On our rover's arm the wrist's pitch motor and reducer sit on opposite faces of an 8 mm bracket. Please design one guard for both. It moves with the bracket, which pitches up to 90° either way from the forearm's line. Heights count from the bracket's motor face, distances from the pitch axis.

- Motor: 57 mm across, from 0 to 45 mm high. Its plug points down, 20 mm above the face.
- Reducer flange: 79 mm across, from −8 to −20, with screw heads down to −24. A plate that doesn't turn with the hand lies at −45.
- At the front a cross plate, 66 mm wide, fills 46 to 52 mm from the axis, from −37 to +2. A 76 mm actuator starts at 52.
- Two M3 threads in the bracket, 38.5 mm forward and 19 mm to each side.
- Behind the axis a fixed cover begins at 44 mm.

It sees dust and knocks, no working load. We build one a year.

A ring round the motor and a skirt round the reducer, joined by a flange on the bracket, guard both in one piece. The skirt follows a circle at the back and runs square at the front, which is easy to sinter in nylon and needs no tool for a single piece.

The skirt has 2 mm walls at the back and a radius of 41.9 mm: 0.4 mm outside the reducer, and 2.1 mm short of the fixed cover behind. It ends at −37, below the screw heads and 8 mm above the plate that it turns past. Its straight sides thin to 1.4 mm toward the front, still more than the 1 mm that sintered nylon needs. At the front its ends thicken inward beside the cross plate, and stop 0.5 mm before the actuator.

The ring is 73 mm outside with a 57.8 mm bore. It is open at the top, so the motor's back stands 3 mm proud in the air. A 22 by 10 mm opening on the lower side passes the plug. Two M3 screws hold the guard through its 7 mm flange.

The part in build123d (millimetres):

```python
"""Wrist shroud. z runs along the pitch axis toward the motor, and the bracket's motor face is z = 21; forward is -x and up is +y."""

from collections import namedtuple
from math import acos, atan2, cos, hypot, pi, sin, tan
from build123d import *

CLEAR = {2: 2.4, 3: 3.4, 4: 4.5, 5: 5.5, 6: 6.6, 8: 9}  # ISO 273 clearance holes
WALL = 2  # printed covers
WRIST_BRACKET_Z, ROLL_PLATE_T, ROLL_PLATE_HALF = (13, 21), 6, 33
ROLL_X = (-88, -52)
SHROUD_R, SHROUD_Z, SHROUD_SCREWS = 36.5, 63, [(-38.5, -19), (-38.5, 19)]
Motor = namedtuple("Motor", "name d length encoder pilot shaft reach pcd screw count grams")
PITCH_MOTOR = Motor("flat brushless motor 24 V 100 W, 57 mm, 0.4 N m at 1400 rpm and 3.6 A, with Hall sensors, multi-turn absolute encoder and spring-applied brake 0.6 N m",
                    57, 45, None, 18, 8, 22, 28, 3, 4, 500)
Reducer = namedtuple("Reducer", "name ratio d length pcd screw count start out_d out_pcd out_screw out_count pilot spigot grams")
WRIST_GEAR = Reducer("strain wave reducer size 17, 79 mm, 100:1, 31 N m rated and 70 N m peak, sealed, with output bearing", 100, 79, 37, 71, 4, 6, 0, 38, 27, 5, 6, 16, 48, 680)
Z = Vector(0, 0, 1)
MID, LOW, HIGH = Align.CENTER, Align.MIN, Align.MAX
ADD = Mode.ADD
CUT = Mode.SUBTRACT


def on_z(z, points):
    return [(x, y, z) for x, y in points]


def facing(point, way):
    """A place whose -z runs along way, as a screw's shank does."""
    return Location(Plane(origin=point, z_dir=-way))


def drill(points, way, diameter, depth, mode=CUT):
    with Locations(*[facing(point, way) for point in points]):
        Cylinder(diameter / 2, depth, align=(MID, MID, HIGH), mode=mode)


def block(xs, ys, zs, mode=ADD):
    with Locations((min(xs), min(ys), min(zs))):
        Box(abs(xs[1] - xs[0]), abs(ys[1] - ys[0]), abs(zs[1] - zs[0]), align=LOW, mode=mode)


def disc(diameter, zs, mode=ADD, centre=(0, 0)):
    drill([(*centre, max(zs))], -Z, diameter, abs(zs[1] - zs[0]), mode)


def both(half):
    return -half, half


def prism(face, zs, mode=ADD, plane=Plane.XY):
    """Extrudes a sketch between two heights above its plane."""
    extrude(face.moved(Location(plane.offset(min(zs)))), amount=abs(zs[1] - zs[0]), dir=plane.z_dir, mode=mode)


def lathe(*profile, mode=ADD):
    """Revolves a half section, given as (diameter, z), about z."""
    revolve(Face(Wire.make_polygon([(d / 2, 0, z) for d, z in profile])), Axis.Z, mode=mode)


def closed(pieces):
    """The face inside a chain of points and three-point arcs, which straight lines link."""
    edges = []
    for this, following in zip(pieces, pieces[1:] + pieces[:1]):
        if len(this) == 3:
            edges.append(Edge.make_three_point_arc(*this))
        if (this[-1] - following[0]).length > 1e-6:
            edges.append(Edge.make_line(this[-1], following[0]))
    face = Face(Wire(edges))
    return face if face.normal_at().Z > 0 else -face


def outline(*points):
    """A polygon; a third number rounds that corner."""
    pieces = []
    for k, point in enumerate(points):
        here, radius = Vector(point[:2]), point[2] if len(point) > 2 else 0
        back, on = ((Vector(points[(k + step) % len(points)][:2]) - here).normalized() for step in (-1, 1))
        half = acos(max(-1, min(1, back.dot(on)))) / 2
        pieces.append([here + back * radius / tan(half), here + (back + on).normalized() * radius * (1 / sin(half) - 1), here + on * radius / tan(half)] if radius else [here])
    return closed(pieces)


def lobes(*circles):
    """The taut outline round circles (x, y, r), taken anticlockwise."""
    normals = [atan2(b[1] - a[1], b[0] - a[0]) - acos((a[2] - b[2]) / hypot(b[0] - a[0], b[1] - a[1])) for a, b in zip(circles, circles[1:] + circles[:1])]
    pieces = []
    for k, (x, y, r) in enumerate(circles):
        start, sweep = normals[k - 1], (normals[k] - normals[k - 1]) % (2 * pi)
        pieces.append([Vector(x + r * cos(start + sweep * t), y + r * sin(start + sweep * t)) for t in (0, 0.5, 1)])
    return closed(pieces)


def panel(xs, ys, radius=0):
    return outline((xs[0], ys[0], radius), (xs[1], ys[0], radius), (xs[1], ys[1], radius), (xs[0], ys[1], radius))


def around(centre, size, radius=0):
    return panel((centre[0] - size[0] / 2, centre[0] + size[0] / 2), (centre[1] - size[1] / 2, centre[1] + size[1] / 2), radius)


seat, front, skirt_r = WRIST_BRACKET_Z[1], ROLL_X[1] + 0.5, WRIST_GEAR.d / 2 + 0.4 + WALL
plan = lambda w: lobes((0, 0, skirt_r - w), (front + 4 - 3 * w, SHROUD_R - 4, 4 - w), (front + 4 - 3 * w, 4 - SHROUD_R, 4 - w))
with BuildPart() as shroud:
    prism(plan(0), (-16, seat + 7))
    fillet(shroud.faces().sort_by(Axis.Z)[-1].edges(), 3.9)
    lathe((0, seat), (2 * SHROUD_R, seat), (2 * SHROUD_R, SHROUD_Z - 3), (2 * SHROUD_R - 6, SHROUD_Z), (0, SHROUD_Z))
    prism(plan(WALL) & panel((front + ROLL_PLATE_T, skirt_r), both(skirt_r)), (-16, seat), CUT)
    block((front, front + ROLL_PLATE_T), both(ROLL_PLATE_HALF + 0.5), (-16, seat + 2.5), CUT)  # the skirt's ends thicken inward beside the roll plate
    disc(PITCH_MOTOR.d + 0.8, (seat, SHROUD_Z), CUT)
    drill(on_z(seat, SHROUD_SCREWS), Z, CLEAR[3], 7)
    prism(around((0, seat + 20), (22, 10), 4), (PITCH_MOTOR.d / 4, SHROUD_R), CUT, Plane.XZ)  # passes the motor's plug

result = shroud.part
```
